One hand lifts a pool robot out of the water by this part, at worst with 160 N while the body is still full. It bridges a recess in the front cover.

Datum is the line between two flat seats, 93 mm to each side of the middle. Each is 15 mm across, widens downward by 2° a side, and has a 4 mm hole in a 2.5 mm floor for a 3.5 × 13 screw from below. The recess is 204 mm wide at the seats and 218 mm wide 30 mm higher; its back wall is 37 mm behind the datum. Leave fingers at least 22 mm there. The top must stay within the body's outline, which in the middle is 15 mm above the seats at 6 mm ahead of the datum, and 32 mm above at 19 mm behind. It lives in sun and chlorinated water and must not trap air when submerged. 50,000 a year.

A lift of 160 N at the middle of a 186 mm span gives at most 160 × 186/4 = 7.4 N·m. A solid bar would carry it but would sink and warp in the mould. This one is a hollow section, open below, with a 3 mm top, 2.5 mm sides and two lengthwise ribs, 2 mm thick below and up to 2.3 mm at the top, that add depth where it bends. At three quarters of the top's thickness they may show there as faint sink lines.

ASA is moulded for the sun. The grip is 27.5 mm deep at the middle and ends 11 mm behind the screws, which leaves at least 25 mm for fingers. Its upper edges have a 3.5 mm radius for the hand. The fingers pull on the lower edges of walls and ribs, with up to 160 N, and sharp ones would cut into them. So the walls have a 1 mm radius there and the ribs 0.8 mm, over the middle 140 mm, which is more than a hand's breadth. Beyond it the radii run out within 5 mm, and the edges are plain.

Both ends follow the recess with a 0.5 mm gap, which opens to 1.3 mm at the upper rear corners, where the ends are cut flat. Above each seat a 7.4 mm boss takes the screw, 80 N apiece, and no screw shows from above. Two slots through the crest let out the air behind the rear rib, since the hollow would otherwise hold a bubble and lift the nose. The ribs reach the top and shut off the two channels ahead of them, which would keep about 4 ml. So each of these has two slots of its own, 6 × 3 mm, through the top close ahead of its rib. All slots lie 27 mm to either side of the middle, where the bending is 80 × 66 = 5.3 N·m instead of 7.4, and the top stays whole where it bends most. It rises only 0.3 mm between them, too little to hold a bubble.

CAD program (build123d, mm):

```python
"""Handle, drawn where it sits in the robot: x across, y rearward, z up. The brief's datum lies at y = 6, z = 177."""

from functools import cache
from math import acos, cos, hypot, pi, radians, sin, tan
from build123d import *

Z = Vector(0, 0, 1)
FAR = 400
WALL = 2.5  # covers
DRAFT = 1.0
RIB_DRAFT = 0.6
ROOT_R = 0.8
SEAM = 0.5
MEDIUM = (3.5, 2.8, 4.0, 7.4)
RECESS = [(98, 50, -38, 2), (107, 72, -37, 4), (118, 84, -34, 6), (130, 90, -28, 7), (140, 93, -16, 7), (148, 95, 0, 5),
          (155, 96.5, 15, 2), (162.5, 98.5, 30, 0), (173, 101, 39.5, 0), (188, 105, 43, 0), (207, 109, 45, 0), (232, 113, 48, 0)]
CROWN_HALF = 110
CROWN = [(-50, 128, 120), (-25, 165, 157), (0, 192, 185), (25, 209, 203), (50, 221, 216), (83, 230, 226), (130, 237, 232),
         (190, 238, 231), (250, 230, 222), (335, 206, 197)]
HANDLE_PLAN = [(0, -11), (85, -9.5, 16), (116, -27), (116, 35), (86, 19.5, 45), (0, 18)]
HANDLE_HEM = [(-30, 152), (-10, 173.5), (36, 192)]
HANDLE_HALF, HANDLE_ROUND, HANDLE_SCREW, HANDLE_SEAT = 106.6, 3.5, (93, 6), 177
HANDLE_RIBS, HANDLE_VENT_X = (-1.5, HANDLE_SCREW[1]), 27
GRIP_HALF = 70  # the fingers' edges are rounded that far to each side
# Walls and ribs at their lower edges: y of front and rear in the middle, a few hundredths outside them; radius; how far they drift rearward over GRIP_HALF
GRIP_EDGES = [(-10.35, -7.69, 1, 1.23), (14.48, 17.16, 1, 1.23), *((y - 1.03, y + 1.03, 0.8, 0) for y in HANDLE_RIBS)]


def outline(points, r=0):
    """A flat face through points (x, y) or (x, y, corner radius), looking up."""
    if sum(a[0] * b[1] - a[1] * b[0] for a, b in zip(points, [*points[1:], points[0]])) < 0:
        points = points[::-1]
    corners = []
    for before, here, after in zip([points[-1], *points], points, [*points[1:], points[0]]):
        p, radius = Vector(*here[:2]), here[2] if len(here) > 2 else r
        u, v = (Vector(*before[:2]) - p).normalized(), (Vector(*after[:2]) - p).normalized()
        half = acos(max(-1, min(1, u.dot(v)))) / 2
        if radius and half < 1.56:
            back = radius / tan(half)
            corners.append((p + u * back, p + (u + v).normalized() * (radius / sin(half) - radius), p + v * back))
        else:
            corners.append((p,))
    edges = []
    for corner, following in zip(corners, [*corners[1:], corners[0]]):
        if len(corner) > 1:
            edges.append(Edge.make_three_point_arc(*corner))
        if (corner[-1] - following[0]).length > 1e-6:
            edges.append(Edge.make_line(corner[-1], following[0]))
    return Face(Wire(edges))


def mirrored(half):
    """The points of a half outline, and those of the other side."""
    return [*half, *((-p[0], *p[1:]) for p in half[::-1] if p[0])]


def grown(points, by):
    """The same polygon with each side moved out by that much."""
    turn = 1 if sum(a[0] * b[1] - a[1] * b[0] for a, b in zip(points, [*points[1:], points[0]])) > 0 else -1
    out = []
    for before, here, after in zip([points[-1], *points], points, [*points[1:], points[0]]):
        p = Vector(*here[:2])
        u, v = (p - Vector(*before[:2])).normalized(), (Vector(*after[:2]) - p).normalized()
        m, n = u.cross(Z) * turn, v.cross(Z) * turn
        q = p + (m + n) * (by / (1 + m.dot(n)))
        convex = 1 if u.cross(v).Z * turn > 0 else -1
        out.append((q.X, q.Y, *(max(r + by * convex, 0.4) if r else 0 for r in here[2:])))
    return out


def prism(face, start, end, draft=0, plane=Plane.XY):
    """A face pulled from one level of a plane to another, narrowing on its way by the draft."""
    solid = Solid.extrude(face.moved(Location((0, 0, start))), Z * (end - start))
    if draft:
        sides = [f for f in solid.faces() if abs(f.normal_at().Z) < 0.5]
        solid = solid.draft(sides, Plane((0, 0, start), z_dir=Z * (end - start)), draft)
    return solid.moved(plane.location)


def block(x0, x1, y0, y1, z0, z1, draft=0, r=0):
    """A block that stands on z0 and narrows toward z1."""
    return prism(outline([(x0, y0), (x1, y0), (x1, y1), (x0, y1)], r), z0, z1, draft)


def across(profile, x0=-FAR, x1=FAR, draft=0):
    """A side profile (y, z) pulled across the robot."""
    return prism(outline(profile), x0, x1, draft, Plane.YZ)


def under(line, lift=0):
    """All that lies below a side line (y, z)."""
    points = [(y, z + lift) for y, z in line]
    return across([(-FAR, points[0][1]), *points, (FAR, points[-1][1]), (FAR, -50), (-FAR, -50)])


def peg(at, d, length, way=Z, draft=RIB_DRAFT):
    """A round boss, or the core pin of a hole: d across where it starts, narrowing by the draft."""
    plane = Plane(at, z_dir=way)
    if not draft:
        return Solid.make_cylinder(d / 2, length, plane)
    return Solid.make_cone(d / 2, d / 2 - length * tan(radians(draft)), length, plane)


def pilot(at, screw, depth, way=Z):
    """The cored hole in which a screw forms its thread."""
    return peg(Vector(at) - Vector(way) * 0.01, screw[1] + 0.15, depth, way)


def pair(*solids):
    """These, and their like on the other side of the robot."""
    return [*solids, *(s.mirror(Plane.YZ) for s in solids)]


def sides(places):
    return [(side * x, *rest) for x, *rest in places for side in (1, -1)]


def one(shape):
    solids = shape.solids()
    return solids[0] if len(solids) == 1 else Compound(solids)


def common(first, *others):
    for other in others:
        first = one(first.intersect(other))
    return first


def less(first, *others):
    return one(first.cut(*others))


def cut(*solids):
    add(list(solids), mode=Mode.SUBTRACT)


def keep(solid):
    add(solid, mode=Mode.INTERSECT)


def inside_corners(shape, where, least=45):
    """The edges at which two faces meet in an inside corner of at least that angle; where picks them by x, y and z of their middle, alike on both sides."""
    beside, found = {}, []
    for face in shape.faces():
        for edge in face.edges():
            beside.setdefault(edge, []).append(face)
    for edge, (face, *others) in beside.items():
        if others and edge.length > 1 and where(abs((p := edge @ 0.5).X), p.Y, p.Z):
            m, n = face.normal_at(p), others[0].normal_at(p)
            if m.get_angle(n) > least and m.cross(n).dot(edge % 0.5) < 0:
                found.append(edge)
    return found


def faired(rows, steps):
    """The rows, and more between them on a smooth curve."""
    ends = [[2 * a - b for a, b in zip(*rows[:2])], *rows, [2 * b - a for a, b in zip(*rows[-2:])]]
    between = [[b + t * (c - a) / 2 + t ** 2 * (2 * a - 5 * b + 4 * c - d) / 2 + t ** 3 * (3 * b - a - 3 * c + d) / 2 for a, b, c, d in zip(*ends[k:k + 4])]
               for k in range(len(rows) - 1) for t in (i / steps for i in range(steps))]
    return [*between, rows[-1]]


def skin(rows, inset=0.0, count=40):
    """A smooth body lofted through level rings, with its surface moved in by inset."""
    grid = []
    for z, half, front, rear, widest, full_front, full_rear, bow in faired(rows, max(3, 20 // (len(rows) - 1))):
        ring = []
        for k in range(count):
            c, s = sin(2 * pi * k / count), -cos(2 * pi * k / count)
            n = full_rear if s > 0 else full_front
            r = (abs(c) ** n + abs(s) ** n) ** (-1 / n)
            ring.append(Vector(half * r * c, widest + r * s * (rear - widest if s > 0 else widest - front) + bow * (r * c) ** 2, z))
        grid.append(ring)
    wires = []
    for i, ring in enumerate(grid):
        points = []
        for k, p in enumerate(ring):
            normal = (ring[(k + 1) % count] - ring[k - 1]).cross(grid[min(i + 1, len(grid) - 1)][k] - grid[max(i - 1, 0)][k]).normalized()
            level = Vector(normal.X, normal.Y, 0)
            past = abs(inset) / 4 * ((i == len(grid) - 1) - (i == 0))
            points.append(p - level * (inset / level.dot(level)) + Z * past)
        wires.append(Wire([Edge.make_spline(points, periodic=True, parameters=list(range(count + 1)))]))
    return Solid.make_loft(wires)


@cache
def recess(inset=0.0):
    """The hand recess; inset moves its surface into the cover."""
    rows = [(z, half, -130, back, back - 40, 4, 6, bow) for z, half, back, bow in RECESS]
    rows[0] = (rows[0][0] - 0.75 * inset, *rows[0][1:])
    return skin(rows, -inset, 48)


@cache
def crown(inset=0.0):
    """All that lies under the crowned top."""
    reach, rows, wires = 1.7 + inset / 100, faired(CROWN, 3), []
    for k, (y, middle, side) in enumerate(rows):
        before, after = rows[max(k - 1, 0)], rows[min(k + 1, len(rows) - 1)]
        low = [z - inset * hypot(1, (after[i] - before[i]) / (after[0] - before[0])) for i, z in ((1, middle), (2, side))]
        edge, x, base = low[0] - (low[0] - low[1]) * reach ** 2, CROWN_HALF * reach, -20 - inset
        y += inset / 4 * ((k == len(rows) - 1) - (k == 0))
        wires.append(Wire([Edge.make_bezier((-x, y, edge), (0, y, 2 * low[0] - edge), (x, y, edge)),
                           *Wire.make_polygon([(x, y, edge), (x, y, base), (-x, y, base), (-x, y, edge)], close=False).edges()]))
    return Solid.make_loft(wires)


def rounding(front, rear, r, drift):
    """What is cut round the lower end of a wall or rib, on one side of the middle, to round its edges; a second piece sinks away and lets the radii run out."""
    (y0, z0), (y1, z1) = HANDLE_HEM[1:]
    slope = (z1 - z0) / (y1 - y0)
    low, high = (z0 + slope * (y - y0) + 0.1 for y in (front, rear))
    face = outline([(front - 1, low - 2), (front - 1, high + 1), (front, high + 1), (front, low, r),
                    (rear, high, r), (rear, high + 1), (rear + 1, high + 1), (rear + 1, low - 2)]).moved(Plane.YZ.location)
    way = Vector(GRIP_HALF, drift, slope * drift)
    return Solid.extrude(face, way), Solid.extrude(face.moved(Location(tuple(way))), way * 0.07 - Z * 1.5)


plan = mirrored(HANDLE_PLAN)
with BuildPart() as handle:
    add(common(prism(outline(plan), 135, 220, DRAFT), crown()))
    top = faces().filter_by(GeomType.BSPLINE).sort_by(SortBy.AREA)[-1]
    fillet([edge for edge in top.edges() if abs(edge.center().X) < 112], HANDLE_ROUND)
    room = common(prism(outline(grown(plan, -WALL)), 135, 220, 1.1 * DRAFT), crown(WALL + 0.5))
    ribs = [block(-HANDLE_SCREW[0], HANDLE_SCREW[0], y - 0.9, y + 0.9, 170, 200, -RIB_DRAFT) for y in HANDLE_RIBS]
    cut(less(room, *ribs), under(HANDLE_HEM))
    fillet(inside_corners(handle.part, lambda x, y, z: x < HANDLE_HALF, 40), ROOT_R)
    for x, y in sides([HANDLE_SCREW]):
        add(common(peg((x, y, HANDLE_SEAT), MEDIUM[3], 30, Z, -RIB_DRAFT), crown(WALL / 2)))
    keep(recess(-SEAM))
    keep(block(-HANDLE_HALF, HANDLE_HALF, -50, 60, 140, 230))
    cut(*[peg((x, y, HANDLE_SEAT), 15.8, 30, -Z, -2) for x, y in sides([HANDLE_SCREW])])
    cut(*[pilot((x, y, HANDLE_SEAT), MEDIUM, 11.8) for x, y in sides([HANDLE_SCREW])])
    # Two slots in the crest let out the air behind the rear rib
    cut(*pair(block(HANDLE_VENT_X - 3, HANDLE_VENT_X + 3, 9.4, 13, 192, 215, -DRAFT, 1)))
    # The channel ahead of each rib is highest at the rib, and has its own slots there
    cut(*pair(*[block(HANDLE_VENT_X - 3, HANDLE_VENT_X + 3, y - 4.5, y - 1.5, 180, 215, -DRAFT, 1) for y in HANDLE_RIBS]))
    # Radii for the fingers, which pull on the lower edges
    cut(*pair(*[piece for edge in GRIP_EDGES for piece in rounding(*edge)]))

result = handle.part
```
